- Links a robot's last joint to its tool flange, and carries two teaching grips.
- Datum: the last housing's face; heights along the axis, angles from the key.
- Joint's hub: 70 mm across, ending at 11.5; six radial M3 at 6 from 30°; 4 mm key at 0°. A 0.4 thick band, 10.5 wide, covers the screws flush with 76.2.
- Tool flange: seat at 49, spigot 29.96, four M4 on a 48 circle from 22.5°, 4 mm dowel at 90°.
- Grips: flat feet 62 x 42, centred at 33, 38.5 from the axis at ±90°; two M3, 18 apart; leads enter at 23.
- Inside: a circuit board 59 across, hung on three 7 mm posts, M3 on a 49 circle from 37.5°, its near face at 33.
- Air fitting: M5 at 36, 203°.
- 200 N on a grip, up to 47 out from its foot; 35 N·m of twist.
- 150 a year.

Threads and seats lie at both ends and all round the sides here, at 150 a year. That suits milling from a 6061 block: two set-ups for the ends, and a jig for the holes round the sides.

From below, the bore is 70 over the joint's hub, then a 62 mm pocket for the board. It ends in a 9 mm floor at 40, from which the board hangs and into which the tool flange's M4 screws go. A 30 mm hole in the floor centres that flange.

The body is a 76.2 mm round merged with a 62 x 77 rectangle. Its flats seat the grips, and the wall there is 7.5 mm, 2.5 diameters of M3 thread. The hub ends 16 beyond a grip's screws, so 200 N at 47 out pulls each with 294 N.

A round lobe of 33 mm radius bulges on the key's side, with four M3 threads and two notches. The outline's inside corners have 5.2 mm radii for a 10 mm cutter.

CAD program (build123d, mm):

```python
"""Handle hub."""

import math
from dataclasses import dataclass
from build123d import *

SLIP = 0.04  # of a sliding fit; the key's notch is wider than its pin by half of it
LEAD = 0.5
RUN_GAP = 0.5  # between a housing's face and the link that turns on it
PITCH = {2: 0.4, 3: 0.5, 4: 0.7, 5: 0.8, 6: 1.0, 8: 1.25, 10: 1.5, 12: 1.0, 16: 2.0}  # M12 is fine
TAP_DRILL = {3: 2.5, 4: 3.3, 5: 4.2, 6: 5.0, 8: 6.8, 10: 8.5, 12: 11.0, 16: 14.0}
CLEAR = {3: 3.4, 4: 4.5, 5: 5.5, 6: 6.6, 8: 9.0}
SUNK = 2.24  # ISO 10642: head over thread
POINT, JIG_POINT = 140, 118  # of the carbide drills, and of those on the drill press


@dataclass(frozen=True)
class Seam:
    """Where this part's bore slips over the joint's hub and is held by radial screws under a band; z = 0 on the last housing's face."""

    d: float
    band: float  # the band's width
    bore: float
    depth: float  # the bore's shoulder
    screw: int
    length: int
    count: int
    row: float  # the screws' height
    clock: float  # the first screw's angle from the key

    @property
    def seat(self):
        return self.d - 2 * BAND_T if self.band else self.d

    @property
    def wall(self):
        return (self.seat - self.bore) / 2


BAND_T = 0.4
SCREW_SINK = 0.3  # heads lie this far under the band
KEY_PIN, KEY_ROOM = (4, 10), 0.5  # stands out of the joint's hub into a notch under the band, so that this part goes on one way only and keeps its zero; room behind it
SEAM_76 = Seam(76.2, 10.5, 70, 11.5, 3, 10, 6, 6, 30)
POST_ANGLE = 60
LINK_PIN = (4, 10)
HANDLE_END, HANDLE_X, HANDLE_Y, HANDLE_CORNER = 49, 31, 38.5, 6.5
CUTTER_R = 5.2  # the outline's inside corners
LOBE_X, LOBE_R, LOBE_END, LOBE_STEP = 25, 33, 43, 1
LOBE_HOLES, LOBE_NOTCH, NOTCH_R, NOTCH_DEPTH, NOTCH_HOLE = ((38.5, 19), (52, 10)), (45, 21.5), 3.5, 8, 5
NOTCH_HOLE_DEPTH = 12
STEP_HOLE, STEP_ANGLE, STEP_DEPTH = 4.2, 32, 4  # in the step between lobe and tool flange
HANDLE_POCKET, HANDLE_FLOOR, HANDLE_PILOT = 62, 9, 30
HANDLE_BOARD_CIRCLE = 49
HANDLE_CABLE_Z = 23
GRIP_MID = 33
GRIP_SCREWS = 18
GRIP_CABLE = 8
TOOL_CIRCLE = 48
TOOL_CLOCK = 22.5
TOOL_PIN_ANGLE = 90
ELBOW_ANGLE = 203
ELBOW_Z = 36


@dataclass
class Holes:
    """A pattern of like holes. Each place lies in a mouth, with z out of the metal."""

    places: list
    d: float
    depth: float
    tap: int = 0
    thread: float = 0  # depth of a blind thread
    sink: float = 0
    bore: tuple = ()  # counterbore: diameter, depth
    through: bool = True
    ream: bool = False
    point: float = POINT


def tapped(places, size, grip):
    """Blind threads for screws that reach in by grip."""
    return Holes(places, TAP_DRILL[size], round(grip + 3.2 * PITCH[size], 1), size, round(grip + 1.6 * PITCH[size], 1), through=False)


def tapped_through(places, size, depth):
    return Holes(places, TAP_DRILL[size], depth, size, depth)


def countersunk(places, size, depth, under=0.0):
    return Holes(places, CLEAR[size], depth, sink=SUNK * size + 2 * under + 0.1)


def drill(*patterns):
    """Cuts patterns of holes from the piece that is being built."""
    for h in patterns:
        r, wide = h.d / 2, (h.tap or h.d) / 2
        side = [(h.sink / 2, 0), (wide, wide - h.sink / 2)] if h.sink else [(h.bore[0] / 2, 0), (h.bore[0] / 2, -h.bore[1]), (wide, -h.bore[1])] if h.bore else [(wide, 0)]
        if h.through:
            side += [(wide, -h.depth), (0, -h.depth)]
        else:
            side += [(wide, -h.thread), (r, -h.thread)] * bool(h.tap) + [(r, -h.depth), (0, -h.depth - r / math.tan(math.radians(h.point / 2)))]
        cutter = Solid.revolve(half_section([(0, LEAD), (side[0][0], LEAD), *side]), 360, Axis.Z).rotate(Axis.Z, 45)
        with Locations(*h.places):
            add(cutter, mode=Mode.SUBTRACT)


def half_section(points):
    """The face through (r, z) points that a round piece is revolved from."""
    return Face(Wire.make_polygon([(r, 0, z) for r, z in points]))


def steps(*lands):
    """(r, z) points down a stepped outline, from lands (diameter, z from, z to, chamfer at the first end, chamfer at the last); a bore's chamfers are negative."""
    points = []
    for d, z0, z1, *broken in lands:
        first, last = (*broken, 0, 0)[:2]
        points += [(d / 2 - first, z0), (d / 2, z0 - abs(first))] if first else [(d / 2, z0)]
        points += [(d / 2, z1 + abs(last)), (d / 2 - last, z1)] if last else [(d / 2, z1)]
    return [p for k, p in enumerate(points) if not k or p != points[k - 1]]


def polar(r, angle):
    return r * math.cos(math.radians(angle)), r * math.sin(math.radians(angle))


def circle_of(d, count, z, start=0.0, down=False):
    """Places on a bolt circle, looking up or down."""
    return [Pos(*polar(d / 2, start + 360 * k / count), z) * Rot(180 * down, 0, 0) for k in range(count)]


def round_about(d, count, z, start=0.0):
    """Places on a cylinder, looking outward."""
    return [Rot(0, 0, start + 360 * k / count) * Pos(d / 2, 0, z) * Rot(0, 90, 0) for k in range(count)]


def rod(d, z0, z1, mode=Mode.ADD):
    """A cylinder on the z axis of the piece that is being built."""
    with Locations((0, 0, (z0 + z1) / 2)):
        Cylinder(d / 2, abs(z1 - z0), mode=mode)


def pin_holes(places, pin, play=0.0):
    """Blind reamed holes for half a dowel's length."""
    return Holes(places, pin[0] + play, pin[1] / 2 + 1, through=False, ream=True)


def seam_screws(seam, d=None):
    return round_about(d or seam.seat, seam.count, seam.row, seam.clock)


def seam_sinks(seam):
    return countersunk(seam_screws(seam), seam.screw, seam.wall + 1, SCREW_SINK)


def key_notch(seam):
    """The notch for the key pin is open to the link's end: its width, and the z where it ends."""
    return KEY_PIN[0] + SLIP / 2, seam.row + KEY_PIN[0] / 2 + KEY_ROOM


def key_notch_cutter(seam, round_end=False):
    """Its end is round where it is milled from the side."""
    width, end = key_notch(seam)
    with BuildPart() as cutter:
        with BuildSketch(Plane.YZ.offset(seam.seat / 2 + 1)):
            if round_end:
                SlotOverall(2 * end, width, rotation=90)
            else:
                Rectangle(width, 2 * end)
        extrude(amount=-seam.wall - 2)
    return cutter.part


def handle_outline(lobe=0):
    """lobe: its radius."""
    with BuildSketch() as outline:
        Circle(SEAM_76.d / 2)
        RectangleRounded(2 * HANDLE_X, 2 * HANDLE_Y, HANDLE_CORNER)
        if lobe:
            with Locations((LOBE_X, 0)):
                Circle(lobe)
        offset(amount=CUTTER_R)
        offset(amount=-CUTTER_R)
    return outline.sketch


def grip_frames():
    """On the hub's two flats: z outward, x toward the lobe."""
    return [Location(Plane((0, s * HANDLE_Y, GRIP_MID), (1, 0, 0), (0, s, 0))) for s in (1, -1)]


def grip_screws(z):
    return [Pos(s * GRIP_SCREWS / 2, 0, z) for s in (-1, 1)]


def tool_screws(z):
    return circle_of(TOOL_CIRCLE, 4, z, TOOL_CLOCK)


def tool_pin(z):
    return circle_of(TOOL_CIRCLE, 1, z, TOOL_PIN_ANGLE)


def lobe_notches():
    """On the floor of each notch in the lobe's rim: x out of the rim."""
    x, y = LOBE_NOTCH
    return [Pos(x, s * y, LOBE_END - NOTCH_DEPTH) * Rot(0, 0, s * math.degrees(math.atan2(y, x - LOBE_X))) for s in (-1, 1)]


def lobe_notch():
    with BuildSketch() as notch:
        SlotCenterPoint((NOTCH_R, 0), (0, 0), 2 * NOTCH_R)
    return notch.sketch


def handle_posts(z, down=True):
    return circle_of(HANDLE_BOARD_CIRCLE, 3, z, POST_ANGLE - TOOL_CLOCK, down)


def elbow_frame():
    return round_about(SEAM_76.d, 1, ELBOW_Z, ELBOW_ANGLE)[0]


def handle_holes():
    wall = HANDLE_Y - HANDLE_POCKET / 2 + 2.5
    return {"front": [tapped_through(tool_screws(HANDLE_END), 4, HANDLE_FLOOR), tapped_through(handle_posts(HANDLE_END, down=False), 3, HANDLE_FLOOR),
                      tapped([Pos(x, s * y, LOBE_END) for x, y in LOBE_HOLES for s in (-1, 1)], 3, 5), pin_holes(tool_pin(HANDLE_END), LINK_PIN)],
            "notches": [Holes(lobe_notches(), NOTCH_HOLE, NOTCH_HOLE_DEPTH, through=False)],
            "sides": [seam_sinks(SEAM_76), tapped_through([f * p for f in grip_frames() for p in grip_screws(0)], 3, wall),
                      Holes(round_about(2 * HANDLE_Y, 2, HANDLE_CABLE_Z, 90), GRIP_CABLE, wall), tapped_through([elbow_frame()], 5, wall),
                      Holes([round_about(SEAM_76.d, 1, (LOBE_END + HANDLE_END) / 2, s * STEP_ANGLE)[0] for s in (-1, 1)], STEP_HOLE, STEP_DEPTH, through=False, point=JIG_POINT)]}


seam, shoulder = SEAM_76, RUN_GAP + SEAM_76.band
with BuildPart() as piece:
    rod(seam.seat, RUN_GAP, shoulder)
    extrude(Pos(0, 0, shoulder) * handle_outline(LOBE_R), LOBE_END - NOTCH_DEPTH - shoulder)
    extrude(Pos(0, 0, LOBE_END - NOTCH_DEPTH) * handle_outline(LOBE_R - LOBE_STEP), NOTCH_DEPTH)
    extrude(Pos(0, 0, LOBE_END) * handle_outline(), HANDLE_END - LOBE_END)
    for floor in lobe_notches():
        extrude(floor * lobe_notch(), NOTCH_DEPTH, mode=Mode.SUBTRACT)
    add(key_notch_cutter(seam), mode=Mode.SUBTRACT)
    bore = steps((HANDLE_PILOT, HANDLE_END, HANDLE_END - HANDLE_FLOOR), (HANDLE_POCKET, HANDLE_END - HANDLE_FLOOR, seam.depth), (seam.bore, seam.depth, RUN_GAP, 0, -LEAD))
    revolve(half_section([(0, HANDLE_END), *bore, (0, RUN_GAP)]), Axis.Z, mode=Mode.SUBTRACT)
    drill(*(h for side in handle_holes().values() for h in side))

result = piece.part
```
